One hand holds a grease gun by its barrel while the other works the lever. The same hand wrings the barrel off its head to reload. The bare barrel is painted steel and slippery with grease, so it needs a covering where the hand sits.

- Barrel: 57.15 mm outside, plain and round, with 257 mm free between head and end cap.
- The covering goes on from the rear, before the cap is fitted.
- It must not turn or creep under the hand, and no glue is wanted.
- It must cover at least the width of a gloved hand, 110 mm.
- Outside diameter once fitted: under 70 mm, so the gun fits its drawer.
- Mineral-oil grease, rain, −10 to +50 °C.
- 50,000 a year.

Grease is the first test for the material: it swells natural rubber, and nitrile resists it. The shape is the same along its whole length, so it is extruded and cut, with no mould for each piece.

The bore is 55.3 mm. On the 57.15 mm barrel it stretches 3.3 %, enough to grip without glue yet still be pushed on by hand. The hand's own squeeze adds grip when it wrings the barrel.

The sleeve is 118.5 mm long and 61 mm outside before fitting. Stretched, it grows to about 63 mm. The wall is 2.35 mm under the grooves.

There are 125 lengthwise ribs, 0.5 mm high with flat tops, at a pitch of 1.5 mm. They run along the barrel because the hand's slip when unscrewing is round it, and because an extrusion can have them no other way.

The model, in CadQuery:

```python
"""Sleeve."""

from math import cos, radians, sin
import cadquery as cq

SLEEVE_L = 118.5
SLEEVE_D = 61
SLEEVE_BORE = 55.3
RIBS = 125
RIB_H = 0.5


def sleeve_outline():
    """Flat-topped ribs with vee grooves between them."""
    tooth = ((SLEEVE_D / 2 - RIB_H, 0), (SLEEVE_D / 2, 0.3), (SLEEVE_D / 2, 0.7))
    return [(r * cos(a), r * sin(a)) for k in range(RIBS) for r, part in tooth for a in [radians(360 * (k + part) / RIBS)]]


result = (
    cq.Workplane("XY")
    .polyline(sleeve_outline())
    .close()
    .circle(SLEEVE_BORE / 2)
    .extrude(SLEEVE_L)
)
```
